- Takes over from a 35 kV cable's earthed screen where that screen is cut back, and spreads the field that would crowd at its edge. Also closes the cable's jacket against water.
- Datum: lower end of the piece, heights upward on the cable's axis.
- Jacket: 48 to 51 mm across, ends at 20 mm; bedded in mastic and taped outside.
- Above it the cable's screen, then its insulation, 40 to 42 mm across.
- An insulating sleeve, 59.5 mm outside, is moulded over this piece from 25 mm up and must keep at least 3 mm of wall.
- A live screen of 58 mm bore surrounds the sleeve from 136 mm up; 26 kV.
- The leg's mouth round the tail is 72 mm across.
- Slid on by hand; 10,000 a year.

Conductive EPDM touches the cable's screen all round and bonds to the sleeve moulded over it. The shape is round and open at both ends, so it is pressed in a simple mould that parts at an end face.

The 37 mm bore grips the cable from about 26 to 47 mm. From there the inner face flares outwards to 74 mm, starting with a 40 mm radius so that the earthed surface leaves the cable without a corner. It ends in a 2.5 mm lip with rounded edges, 62 mm short of the live screen.

The outside is 52 mm, which leaves 3.75 mm of sleeve over it. Below, the bore widens to 46 mm for 20 mm, so the tail stretches by 2 to 5 mm over the jacket. The tail's wall is 3 mm, thin enough to stretch by hand, and leaves 10 mm all round in the mouth before it is stretched.

The part in build123d (millimetres):

```python
"""Stress cone."""

from build123d import *

CABLE_BORE_D = 37
LEAD_IN = 3
STRESS_D, STRESS_SEAT, STRESS_L, STRESS_LIP, FLARE_R = 52, 52, 74, 2.5, 40
TAIL_L, JACKET_BORE_D, JACKET_L = 25, 46, 20


def outline(*corners):
    """A sketch in the xz plane through corners (x, z), or (x, z, radius) where they are rounded."""
    with BuildSketch(Plane.XZ) as sketch:
        Polygon(*[corner[:2] for corner in corners], align=None)
        for x, z, radius in (corner for corner in corners if len(corner) == 3):
            fillet(sketch.vertices().sort_by_distance((x, z))[0], radius)
    return sketch.sketch.face()


bore, jacket, out = CABLE_BORE_D / 2, JACKET_BORE_D / 2, STRESS_D / 2
with BuildPart() as cone:
    revolve(outline((bore, TAIL_L, LEAD_IN), (jacket, JACKET_L, 1), (jacket, 0, 2), (out, 0), (out, STRESS_L, 1),
                    (out - STRESS_LIP, STRESS_L, 1), (bore, STRESS_SEAT, FLARE_R)), Axis.Z)

result = cone.part
```
